Please design the third leg on the right side of a toy spider. It swings about 9° each way at 2.5 Hz, clear of the floor, and hands the motion on: the second leg drives it, and it drives the hind leg the opposite way.

All in mm from the floor under the wheel axle, x left, y rearward, z up:

- Its post stands at (−21, −0.3), 3.55 across at the deck, z 4.8, and 3.4 at the cover plate, z 12, with an even taper.
- The second leg offers a slot 2.4 wide centred at (−21, −5.9).
- The hind leg, pivoted at (−19.7, 11), offers a 2.3 ball at (−20.35, 5.35). Both levers work between z 6.1 and 10.7.
- The wheel's outer face is at x −16.5.
- The body opening is 11 wide, z 4.5 to 15.2, and points almost straight out.

The foot ends near (−92, 15). A held leg sees up to about 20 mN m. Yearly need: 200,000. It must look hairy.

Two levers and a shaped limb in one piece suit an ABS moulding. The levers stand upright on the hub, so they draw in the same direction as the leg and need no slides. The limb is cored from below to 2.2 mm of wall and flocked, with the hub masked.

Toward the second leg the hub carries a finger with a 2.3 mm ball, 5.6 mm from the pivot. Toward the hind leg it carries a fork with a 2.4 mm slot. Each contact lies midway between two pivots, so every leg swings as far as its neighbour. The play is 0.1 mm at each.

The fork reaches 1.1 mm past the ball's centre, so the ball stays in as both legs turn. Its prongs taper to 0.95 mm at the tips. A held leg puts up to 20 / 5.7 = 3.5 N on a prong, which bends it at under 6 MPa. The 6 mm hub stays 1.5 mm outside the wheel, and the fork's corner still clears it by 0.6 mm at 9° of swing.

The part in CadQuery (millimetres):

```python
"""Right third leg, drawn in its own frame: the origin lies on the floor under the leg's pivot, x runs outward along the leg,
12 degrees rearward of straight out, y runs forward and z up."""

import math
import cadquery as cq

DRAFT = 1.0
SEAT_DRAFT = 0.6
PIVOT, HEADING = (21, -0.3), 12
JOINTS = [(32.5, 0.1, 11.8, 10), (49, 4, 25.5, 9.5), (71, 8, 19.5, 9.2), (77, 9, 15.5, 8), (84, 10, 11, 9.3), (88.5, 12.5, 10, 9.5), (92.5, 15, 9, 7.2)]
SECOND_PIVOT, HIND_PIVOT = (21, -11.5), (19.7, 11)
KNEE_BLEND = 5
LIMB_WALL = 2.2  # the underside of each limb is cored out
NECK_D, NECK_LENGTH = 5.4, 4.5
DECK, HUB_MID, HUB_TOP = 4.8, 7.8, 11.7
HUB_D = 6
POST_D = 3.4
PIVOT_PLAY = 0.1
HUB_BORE = POST_D + PIVOT_PLAY
BALL_D, STEM_W, PRONG_ROOT, PRONG_TIP, FORK_PAST, LEVER_Z, LEVER_H = 2.3, 1.5, 1.5, 0.95, 1.1, 6.1, 4.6  # each leg rocks its neighbour the other way


def polar(origin, reach, degrees):
    return (origin[0] + reach * math.cos(math.radians(degrees)), origin[1] + reach * math.sin(math.radians(degrees)))


def bearing(a, b):
    return math.degrees(math.atan2(b[1] - a[1], b[0] - a[0]))


def slope(degrees):
    return math.tan(math.radians(degrees))


def ring(points):
    return cq.Wire.assembleEdges([cq.Edge.makeSpline([cq.Vector(*p) for p in points], periodic=True, parameters=list(range(len(points) + 1)))])


def limb_path():
    """Closely spaced balls along a limb, in its own frame: x, y, z, radius."""
    neck = polar(PIVOT, NECK_LENGTH, bearing(PIVOT, JOINTS[0]))
    knots = [
        (*polar((0, 0), math.dist(PIVOT, p[:2]), bearing(PIVOT, p) - HEADING), p[2], p[3] / 2)
        for p in [(*PIVOT, HUB_MID, NECK_D - 0.8), (*neck, HUB_MID, NECK_D), *JOINTS]
    ]
    between = lambda a, b, t: tuple(u + (v - u) * t for u, v in zip(a, b))
    balls = [knots[0]]
    for a, b, c in zip(knots, knots[1:], knots[2:]):
        enter, leave = (between(b, p, min(0.5, KNEE_BLEND / math.dist(b[:3], p[:3]))) for p in (a, c))
        balls += [between(balls[-1], enter, k / 60) for k in range(1, 60)]
        balls += [between(between(enter, b, k / 40), between(b, leave, k / 40), k / 40) for k in range(41)]
    return balls + [between(balls[-1], knots[-1], k / 20) for k in range(1, 21)]


def limb_rows(wall=0):
    """x, y and z of the middle, half width and half height of a limb's sections, or of its core's."""
    balls = [(x, y, z, r - wall) for x, y, z, r in limb_path() if not wall or (r > LIMB_WALL + 1 and x > NECK_LENGTH + 2)]
    first, last = min(x - r for x, _, _, r in balls) if wall else 0, max(x + r for x, _, _, r in balls)
    tip = [0.05, 0.25, 0.7, 1.5]
    start = [first + t for t in tip] if wall else [0]
    count = round((last - tip[-1] - start[-1]) / 1.8)
    stations = start + [start[-1] + (last - tip[-1] - start[-1]) * k / count for k in range(1, count)] + [last - t for t in tip[::-1]]
    rows = []
    for at in stations:
        cuts = [(y, z, math.sqrt(r * r - (x - at) ** 2)) for x, y, z, r in balls if abs(x - at) < r]
        (y0, y1), (z0, z1) = ((min(c[k] - c[2] for c in cuts), max(c[k] + c[2] for c in cuts)) for k in (0, 1))
        rows.append((at, (y0 + y1) / 2, (z0 + z1) / 2, (y1 - y0) / 2, (z1 - z0) / 2))
    return rows


def limb_body():
    turns = [math.radians(30 * k - 90) for k in range(12)]
    return cq.Solid.makeLoft([ring([(x, y + wide * math.cos(t), z + high * math.sin(t)) for t in turns]) for x, y, z, wide, high in limb_rows()])


def limb_core(wall=LIMB_WALL):
    """The groove under a limb: a round roof on drafted flanks."""
    sections = []
    for x, y, z, wide, high in limb_rows(wall):
        roof = [cq.Vector(x, y + wide * math.cos(t), z + high * math.sin(t)) for t in (math.radians(6 + 28 * k) for k in range(7))]
        depth = high + 9
        corners = [roof[-1], cq.Vector(x, y - wide - depth * slope(2), z - depth), cq.Vector(x, y + wide + depth * slope(2), z - depth), roof[0]]
        sections.append(cq.Wire.assembleEdges([cq.Edge.makeSpline(roof, parameters=list(range(7))), *(cq.Edge.makeLine(a, b) for a, b in zip(corners, corners[1:]))]))
    return cq.Solid.makeLoft(sections)


def finger(angle, reach, root, ball=BALL_D):
    half = [(0, root / 2), (reach - ball / 2 - 0.2, STEM_W / 2), (reach, STEM_W / 2)]
    return (
        cq.Workplane("XY", origin=(0, 0, LEVER_Z))
        .polyline([(x, -y) for x, y in half] + half[::-1])
        .close()
        .extrude(LEVER_H)
        .moveTo(reach, 0)
        .circle(ball / 2)
        .extrude(LEVER_H)
        .rotate((0, 0, 0), (0, 0, 1), angle)
    )


def fork(angle, length, depth, ball=BALL_D):
    """It points along +x from the origin before it is turned by angle, and its prongs taper."""
    slot = ball + PIVOT_PLAY
    return (
        cq.Workplane("XY", origin=(0, 0, LEVER_Z))
        .polyline([(0, -slot / 2 - PRONG_ROOT), (length, -slot / 2 - PRONG_TIP), (length, slot / 2 + PRONG_TIP), (0, slot / 2 + PRONG_ROOT)])
        .close()
        .extrude(LEVER_H)
        .moveTo(length + 10 - depth, 0)
        .slot2D(20, slot)
        .cutThruAll()
        .edges("|Z")
        .edges(">X")
        .fillet(0.35)
        .rotate((0, 0, 0), (0, 0, 1), angle)
    )


def pair_point(neighbour):
    return tuple((u + v) / 2 for u, v in zip(PIVOT, neighbour))


def limb():
    to_second, to_hind = pair_point(SECOND_PIVOT), pair_point(HIND_PIVOT)
    hub = (
        cq.Workplane("XZ")
        .polyline([
            (0, DECK),
            ((HUB_D - 0.1) / 2, DECK),
            ((HUB_D - 0.1) / 2 + (HUB_MID - DECK) * slope(DRAFT), HUB_MID),
            ((HUB_D - 0.15) / 2, HUB_TOP),
            (0, HUB_TOP),
        ])
        .close()
        .revolve(360, (0, 0, 0), (0, 1, 0))
    )
    bore = cq.Solid.makeCone(HUB_BORE / 2 + (HUB_TOP - DECK) * slope(SEAT_DRAFT), HUB_BORE / 2, HUB_TOP - DECK, cq.Vector(0, 0, DECK))
    # the countersink at the mouth of the bore
    lead_in = cq.Solid.makeCone((HUB_BORE + 0.1) / 2 + 0.3, (HUB_BORE + 0.1) / 2 - 0.1, 0.4, cq.Vector(0, 0, DECK))
    return (
        hub
        .union(finger(bearing(PIVOT, to_second) - HEADING, math.dist(PIVOT, to_second), 4.4))
        .union(fork(bearing(PIVOT, to_hind) - HEADING, math.dist(PIVOT, to_hind) + FORK_PAST, FORK_PAST + BALL_D / 2 + 0.4))
        .union(cq.Workplane(obj=limb_body()))
        .cut(cq.Workplane(obj=limb_core()))
        .cut(cq.Workplane(obj=bore))
        .cut(cq.Workplane(obj=lead_in))
    )


left = limb()

result = left.mirror("XZ")
```
